Three hundred times a year, three motor cables of 5.5 mm diameter and a sensor lead of 1.2 mm must leave a motor without touching its turning drum. They pass through a gap 21.4 mm wide in a metal rim about 7 mm deep. The datum is the rim's rear face beside the gap, where two M3 threads stand 27 mm apart; the cables lie side by side with their centres in that plane. The drum turns 6.3 mm in front of it. This piece guides the cables on the drum's side and flanks, and a flat bar closes it from behind and must squeeze them by 0.5 mm. The cables run hot and shake with the motor.

The cables' centres lie in the rim's rear face, so half of the channel must go forward into the gap and half must stand behind it. That gives the shape: a bridge in the gap, with two ears that seat on the rim.

The channel is 17.4 mm wide for three cables of 5.5 mm, and the sensor lead lies in its corner. It is 5 mm deep, so a flat bar across the back squeezes the cables by 0.5 mm. The ears are 2.5 mm thick, half the channel. The bridge is 21 mm wide and 5 mm high. It leaves 2.5 mm of wall over the cables and stays 1.3 mm from the drum. The whole piece is 6 mm wide along the cables.

Phenolic laminate insulates, and does not soften against a hot cable as a thermoplastic could. I mill it from bar, the ears from the front and the channel from the rear. The ears have 3.4 mm holes for the M3 screws.

The part in build123d (millimetres):

```python
"""Lead saddle. Its ears seat on the rim's rear face at z = 0, and the leads lie side by side in its channel."""

from build123d import *

CLEARANCE = {3: 3.4, 4: 4.5, 5: 5.5}
LEAD_D = 5.5  # one motor cable: 48 strands in a sleeve
LEAD_CLAMP_W = 6
LEAD_SQUEEZE = 0.5
LEAD_CHANNEL = (17.4, LEAD_D - LEAD_SQUEEZE)  # width, depth
SADDLE_W, SADDLE_H = 21, 5  # of its bridge, which stands in the rim's gap and keeps the leads 3.5 from the rotor
SADDLE_EAR = LEAD_CHANNEL[1] / 2
LEAD_SCREW_SPAN = 27


def lead_bar():
    """The outline that saddle and clamp share, with the holes for their two screws."""
    with BuildSketch() as bar:
        SlotCenterToCenter(LEAD_SCREW_SPAN, LEAD_CLAMP_W)
        with GridLocations(LEAD_SCREW_SPAN, 0, 2, 1):
            Circle(CLEARANCE[3] / 2, mode=Mode.SUBTRACT)
    return bar.sketch


with BuildPart() as saddle:
    extrude(lead_bar(), amount=-SADDLE_EAR)
    with BuildSketch():
        Rectangle(SADDLE_W, LEAD_CLAMP_W)
    extrude(amount=SADDLE_H)
    with BuildSketch(Plane.XZ):
        Rectangle(*LEAD_CHANNEL)
    extrude(amount=LEAD_CLAMP_W, both=True, mode=Mode.SUBTRACT)

result = saddle.part
```
